- Joins the two mast columns of a hand-pushed lift truck and carries the parking brake's bracket.
- Datum: the columns' common rear plane and the truck's centreline. Each column's rear face spans 181.6 to 207 mm from the centreline.
- The bracket is an upright 4.76 mm plate, 70 mm to one side of centre. Its rear edge is 25.2 mm behind the datum plane and must be held by this part.
- A 17 mm brake spring stands 14.3 mm ahead of the plane, 100 mm off centre. Fitters need to get fingers round it.
- The lifting carriage passes 6.5 mm ahead of the plane.
- Load: the brake pushes the bracket up with 390 N on the spring's axis.
- Used outdoors; 1,000 a year.

A straight strip across the columns would pass only 6 mm behind the spring and wouldn't reach the bracket's edge. So the strip bows backward: a flat middle, then two ends turned forward by 13° to meet the columns. The middle's front face lies 25.2 mm behind the column plane, which leaves 29 mm between the spring and the turned end behind it, and meets the bracket squarely.

The part is 4.76 mm S235, laser cut and folded twice with a 5 mm inside radius. At 78 mm high it gives the bracket a long weld. The brake's push acts 41.9 mm ahead of the middle of the strip's thickness and twists it with 390 × 41.9 = 16.3 N·m. If one end took all of that, the shear stress would be 16,300 × 4.76 / 2,804 = 28 MPa, so plate of this thickness is enough. The ends stop just inside the columns' outer edges, which leaves a ledge for the weld. Powder coat follows welding.

CAD program (FreeCAD, mm):

```python
"""Tie. y = 0 is the front face of its middle and +y is forward, so the columns' rear plane is y = 25.2. z = 0 is its lower edge."""

from math import cos, radians, sin, tan

import FreeCAD as App
import Part
from FreeCAD import Vector

THIN = 4.76
THIN_R = 5
TIE_H = 78
TIE_FLAT = 95
TIE_END = 112
TIE_ANGLE = 13
TIE_Y = -TIE_END * sin(radians(TIE_ANGLE))  # front face of its middle, from the columns' rear plane

run, rise = TIE_END * cos(radians(TIE_ANGLE)), -TIE_Y
bend_x = TIE_FLAT - THIN_R * tan(radians(TIE_ANGLE / 2))  # centre of the bend


def bend(radius, angle):
    """Point on the bend, at an angle from its lowest point."""
    a = radians(angle)
    return Vector(bend_x + radius * sin(a), THIN_R - radius * cos(a), 0)


front = Part.Arc(bend(THIN_R, 0), bend(THIN_R, TIE_ANGLE / 2), bend(THIN_R, TIE_ANGLE))
rear = Part.Arc(
    bend(THIN_R + THIN, TIE_ANGLE),
    bend(THIN_R + THIN, TIE_ANGLE / 2),
    bend(THIN_R + THIN, 0),
)
front_end = Vector(TIE_FLAT + run, rise, 0)
rear_end = front_end + Vector(
    THIN * sin(radians(TIE_ANGLE)), -THIN * cos(radians(TIE_ANGLE)), 0
)

profile = Part.Wire(
    [
        Part.makeLine(Vector(0, 0, 0), bend(THIN_R, 0)),
        front.toShape(),
        Part.makeLine(bend(THIN_R, TIE_ANGLE), front_end),
        Part.makeLine(front_end, rear_end),
        Part.makeLine(rear_end, bend(THIN_R + THIN, TIE_ANGLE)),
        rear.toShape(),
        Part.makeLine(bend(THIN_R + THIN, 0), Vector(0, -THIN, 0)),
        Part.makeLine(Vector(0, -THIN, 0), Vector(0, 0, 0)),
    ]
)
half = Part.Face(profile).extrude(Vector(0, 0, TIE_H))
tie = half.fuse(half.mirror(Vector(0, 0, 0), Vector(1, 0, 0))).removeSplitter()

result = tie
Part.show(result)
```
